Inside a fan's hub, this part holds the motor's ring magnet and closes the magnetic path behind it.

Requirements, with z from the fan's outlet face:

- Magnet: four poles, 29.95 mm outside, 27.8 mm bore, z = 7.8 to 19.8, glued in. The mean field at its bore is about 0.21 T, and half a pole's flux returns through the wall behind it. Keep the steel under 1.7 T.
- The plastic hub is moulded over the outside and must lock to the part against 11 N mm. Room for it: 32.9 mm across, up to z = 23.
- The 2.99 mm shaft passes the middle in a plastic boss, which must join the hub through this part.
- The stator's insulator reaches z = 20.6 within radius 11.7.
- A fixed tube, 9.2 mm across at its end, stops at z = 21.0. A 30 N push on the hub must land on it after 0.4 mm of travel.
- Damp indoor air; 200,000 a year.

Flux sets the wall. Half a pole spans π · 27.8 / 8 = 10.9 mm, so 1.4 mm of steel carries 10.9 · 0.21 / 1.4 = 1.6 T. A 1.0 mm wall would reach 2.3 T.

The cup is drawn from DC01, a soft steel that suits both drawing and the magnetic path, then zinc plated against rust. It is 32.8 mm outside and 30.0 mm inside, which leaves 0.025 mm for glue all round the magnet.

The inside corner radius is 1.6 mm, so the straight wall reaches exactly to the magnet's top at z = 19.8. That is tight for 1.4 mm strip and takes a second stroke. The flat end's inner face lies at z = 21.4, 0.4 mm above the tube.

A 5.6 mm centre hole passes the boss and still leaves a flat for the tube to meet. Four 2.5 mm holes at radius 9 fill with plastic and carry the torque. They are pierced after drawing, so they stay round.

CAD program (CadQuery, mm):

```python
"""Rotor cup."""

import cadquery as cq

HUB_TOP = 24
HUB_WALL = 1.2
CUP_R, CUP_T, CUP_BEND, CUP_HOLE_D, KEY_D, KEY_R = 16.4, 1.4, 1.6, 5.6, 2.5, 9  # the cup's wall carries half a pole's flux, under 1.7 T
CUP_TOP = HUB_TOP - HUB_WALL
MAGNET_H = 12
CUP_RIM = CUP_TOP - CUP_T - CUP_BEND - MAGNET_H  # the magnet fills the straight wall, from the rim to the bend

cup = (
    cq.Workplane("XY", origin=(0, 0, CUP_RIM))
    .circle(CUP_R)
    .extrude(CUP_TOP - CUP_RIM)
    .edges(">Z")
    .fillet(CUP_BEND + CUP_T)
    .faces("<Z")
    .shell(-CUP_T)
    .faces(">Z")
    .workplane(origin=(0, 0, CUP_TOP))
    .hole(CUP_HOLE_D)
    .faces(">Z")
    .workplane(origin=(0, 0, CUP_TOP))
    .polarArray(KEY_R, 0, 360, 4)  # the hub's plastic keys into these
    .hole(KEY_D)
)

result = cup
```
